Each of a drone's five control surfaces has a servo sunk in the wing or fin, and the servo needs a mount on the face of a rib. That makes 1,000 a year.

Distances run from the rib's face along the servo's shaft, and from the shaft's axis. The case spans 4 to 33 mm, is 35 mm wide and reaches 6 mm above and below the axis. Two lugs, 8 mm wide and 49 mm over their ends, are centred at 18.5 mm. Their seats lie 1.8 mm below the axis, with screws 21.3 mm either side. The arm turns between 36 and 39 mm, ±20°, and leaves downwards. The cable comes through the rib 2 to 3 mm above the axis. A 52 x 50 mm lid closes the underside, 6 mm below the axis, with screws at 5 and 47 mm, 21.3 mm either side. All screws are 2.2 mm tapping screws. The servo stalls at 2 N m, and summer sun heats the skin.

At stall the two lug screws hold 2,000 / 42.6 = 47 N each, which printed plastic can take. ASA suits the heat under a sunlit skin, and printing suits a tray with this many pockets at 1,000 a year.

The tray is 51.9 x 50 mm and 13.4 mm high, with a floor of 1.2 mm above the servo. It prints on that floor with every pocket open upwards, so it needs no supports. The case pocket has 0.2 mm of play all round. A cross slot 8.4 mm wide lets the lugs down onto their seats. Beyond the case a pocket 26 mm wide gives the arm room, and an 8 mm channel leads the cable to the rib.

Pilot holes of 1.7 mm let the screws cut their own thread. The servo comes out from below once the lid is off, while the tray stays glued in place.

CAD program (CadQuery, mm):

```python
"""Servo frame. A tray about the servo's shaft, bonded to the rib."""

import cadquery as cq

BOND = 0.1  # glue line between tray and rib
PLAY = 0.2
SERVO_BAY = (52, 50)
SERVO_CASE = (29, 35, 12)
SERVO_LUG, SERVO_LUG_Z = (8, 49, 2), -3.8  # the two lugs by which a servo is screwed down
SERVO_X, SERVO_SCREWS = 4, [(x, y) for x in (5, 47) for y in (-21.3, 21.3)]
LUG_SCREWS = [(SERVO_X + SERVO_CASE[0] / 2, y) for _, y in SERVO_SCREWS[:2]]

SERVO_FACE = -SERVO_CASE[2] / 2

(length, width, height), top = SERVO_CASE, 1.2 + PLAY - SERVO_FACE


def face(x=0):
    return cq.Workplane("XY", origin=(x, 0, SERVO_FACE))


tray = (
    face(BOND)
    .box(SERVO_BAY[0] - BOND, SERVO_BAY[1], top - SERVO_FACE, centered=(False, True, False))
    .edges("|Z")
    .fillet(2.8)
)

depth = height + PLAY
pocket = (
    face(SERVO_X + length / 2)
    .rect(length + 2 * PLAY, width + 2 * PLAY)
    .extrude(depth)
    .union(face(SERVO_BAY[0] / 2 - 2).rect(SERVO_BAY[0] - 4, 8).extrude(depth))
    .union(
        face(SERVO_X + length).box(
            SERVO_BAY[0] - length - SERVO_X - 3, 26, depth, centered=(False, True, False)
        )
    )
)
lugs = (
    face(SERVO_X + length / 2)
    .rect(SERVO_LUG[0] + 2 * PLAY, SERVO_BAY[1])
    .extrude(SERVO_LUG_Z + SERVO_LUG[2] - SERVO_FACE)
)

result = tray.cut(pocket).cut(lugs)
for places, depth in ((SERVO_SCREWS, 8), (LUG_SCREWS, 11)):
    result = result.cut(face().pushPoints(places).circle(1.7 / 2).extrude(depth))
```
